Please design the arm for a pair of hand tweezers that lift silicon dies and wafers by the edge. Two identical arms, one turned over, make a tool; we need 60,000 arms a year.

Measure from the tip end and from the plane where the arms meet. They lie together, flat, from 100 to 120 mm, and are fixed there. At rest the tip's inner face stands 2.6 mm off the plane. When the tips meet, the ends touch first and the handles stay apart.

A finger presses 52 mm from the tip: 1 to 2.5 N closes it, 5 N is a firm grip, 15 N a rare squeeze that must leave no set. The tip goes under edges 0.2 mm up and touches a strip 2 mm wide. Stay within 12 mm width and 5 mm from the plane.

Gloved hands, solvents, 300 °C at the tip, no magnetism. The shop can press and grind, but not roll or coin strip thinner.

One arm has to be spring, handle and blade, so its thickness changes along its length. Hard-rolled 316L resists the solvents and springs without heat treatment. It is blanked from 1.2 mm strip, ground while flat, then bowed. All thinning is on the outer face, which leaves the inner face as datum.

Heel and spring are 0.7 mm thick, so about 1.6 N closes the arm; root stress is then 1.6 × 48 / 0.78 = 100 MPa, against a 900 MPa yield. The finger section keeps the full 1.2 mm and is five times as stiff.

The arm rises at 2.5° from the heel and leans back at 0.9° over the last 30 mm, so the ends touch first. The blade thins to about 0.4 mm, and only the last 2 mm wedges down to 0.12 mm; a longer thin end would curl. The tip is 1.7 mm wide.

The handle's edges are bevelled above a 0.2 mm square land, which spares gloves. The outline is symmetrical, so a turned-over arm matches.

The part in build123d (millimetres):

```python
"""Leaf."""

from math import radians, sqrt, tan
from build123d import *

LENGTH = 120
HEEL_W = 10
SHOULDER_X, SHOULDER_W = 36.5, 9
NECK_X, NECK_W = 28, 4  # the blade runs into the shoulder arcs here
TIP_W = 1.7  # flat, round-ended tip of the 2A pattern
ROOT_X, SPLAY = 100, 2.5  # the leaves part here, each by this angle
BOW_X, TOE_IN = 30, 0.9  # the blades lean in again, so that the tips meet first
BEND_R = 4.8  # the least that hard strip takes, so that little springs back
STRIP_T = 1.2  # finger section
SPRING_T = 0.7  # spring and heel: 1.6 N on the finger section, 68 from the heel, closes the tips
TIP_T = 0.12  # slides under the edge of a wafer
NOSE_X, NOSE_T = 2, 0.4  # only this short wedge is thin, so that the tips don't curl off the work
TAPER_X = 26  # full thickness from here; the back is flat, not crowned toward thinner edges
RAMP_X, RAMP_R = 81, 200  # the spring runs out into the finger section
BLEND_R, NOSE_R = 50, 10  # crests of the outer face
BEVEL = 55  # round the handle, from the flat
LAND = 0.2  # left square, so that the edge doesn't cut a glove
EDGE_R = 0.4
BLADE_R = 0.1  # round the blade's back and tip; its inner edges are only eased with a stone
HEEL_X = LENGTH - HEEL_W / 2
CREST_X = RAMP_X - sqrt(2 * RAMP_R * (STRIP_T - SPRING_T))
BOW_Z = (ROOT_X - BOW_X) * tan(radians(SPLAY))
TIP_Z = BOW_Z - BOW_X * tan(radians(TOE_IN))
MID_Z = BOW_Z + STRIP_T  # top of the outer face, at the bow; the leaves meet at z = 0


def side(x, above=0):
    """(x, z) of a point above the leaf's inner face."""
    blade = TIP_Z + x * tan(radians(TOE_IN))
    handle = max(ROOT_X - x, 0) * tan(radians(SPLAY))
    return x, min(blade, handle) + above


def bevel_foot(x):
    """Where the bevel meets the land on the handle's +y edge."""
    narrowing = (HEEL_W - SHOULDER_W) * max(ROOT_X - x, 0) / (ROOT_X - SHOULDER_X)
    return Vector(x, (HEEL_W - narrowing) / 2, side(x, LAND)[1])


def outline():
    """The leaf, seen from above."""
    with BuildSketch() as plan:
        with BuildLine():
            blade = Line((TIP_W / 2, TIP_W / 2), (NECK_X, NECK_W / 2))
            shoulder = TangentArc(blade @ 1, (SHOULDER_X, SHOULDER_W / 2), tangent=blade % 1)
            Polyline(shoulder @ 1, (ROOT_X, HEEL_W / 2), (HEEL_X, HEEL_W / 2))
            mirror(about=Plane.XZ)
            ThreePointArc((TIP_W / 2, TIP_W / 2), (0, 0), (TIP_W / 2, -TIP_W / 2))
            ThreePointArc((HEEL_X, HEEL_W / 2), (LENGTH, 0), (HEEL_X, -HEEL_W / 2))
        make_face()
    return plan.sketch


def profile(past=0):
    """The leaf, seen from the side: finger section, blade, nose, heel, spring and ramp. It may run past both ends."""
    end_t = TIP_T - past * (NOSE_T - TIP_T) / NOSE_X
    with BuildSketch(Plane.XZ) as section:
        with BuildLine():
            Polyline(side(CREST_X, STRIP_T), side(BOW_X, STRIP_T), side(TAPER_X, STRIP_T), side(NOSE_X, NOSE_T),
                     side(-past, end_t), side(-past), side(BOW_X), side(ROOT_X), side(LENGTH + past),
                     side(LENGTH + past, SPRING_T), side(ROOT_X, SPRING_T), side(RAMP_X, SPRING_T))
            RadiusArc(side(RAMP_X, SPRING_T), side(CREST_X, STRIP_T), RAMP_R)
        make_face()
        for x, radius in ((NOSE_X, NOSE_R), (TAPER_X, BLEND_R), (BOW_X, BEND_R), (CREST_X, BLEND_R), (ROOT_X, BEND_R)):
            fillet(section.vertices().filter_by_position(Axis.X, x - 0.1, x + 0.1), radius)
    return section.sketch


def bevel_cut():
    """What the belt takes off both edges of the handle and round the heel."""
    root = bevel_foot(ROOT_X)
    with BuildSketch(Plane(root, x_dir=(0, 1, 0), z_dir=(1, 0, 0))) as belt:
        Rectangle(4 * STRIP_T, STRIP_T, align=(Align.CENTER, Align.MIN), rotation=-BEVEL)
    with BuildPart() as cut:
        for x in (BOW_X, HEEL_X):
            run = bevel_foot(x) - root
            extrude(belt.sketch, amount=run.length, dir=run.normalized())
        mirror(about=Plane.XZ)
        revolve(Pos(HEEL_X - ROOT_X) * belt.sketch, Axis((HEEL_X, 0, 0), (0, 0, -1)), 180)
    return cut.part


def back_edges(part, low, high):
    """Edges between the outer face and the faces whose normal rises by low to high."""
    back = part.faces().filter_by(lambda face: face.normal_at().Z > 0.9).edges()
    flanks = part.faces().filter_by(lambda face: low < face.normal_at().Z < high).edges()
    return [edge for edge in flanks if edge in back]


section, plan, bevel = profile(), outline(), bevel_cut()
with BuildPart() as leaf:
    extrude(section, amount=HEEL_W, both=True)
    extrude(plan, amount=2 * MID_Z, mode=Mode.INTERSECT)

    # The handle's bevel and the blade's flanks, blended into the outer face
    add(bevel, mode=Mode.SUBTRACT)
    fillet(back_edges(leaf, 0.1, 0.9), EDGE_R)
    fillet(back_edges(leaf, -0.1, 0.1), BLADE_R)

result = leaf.part
```
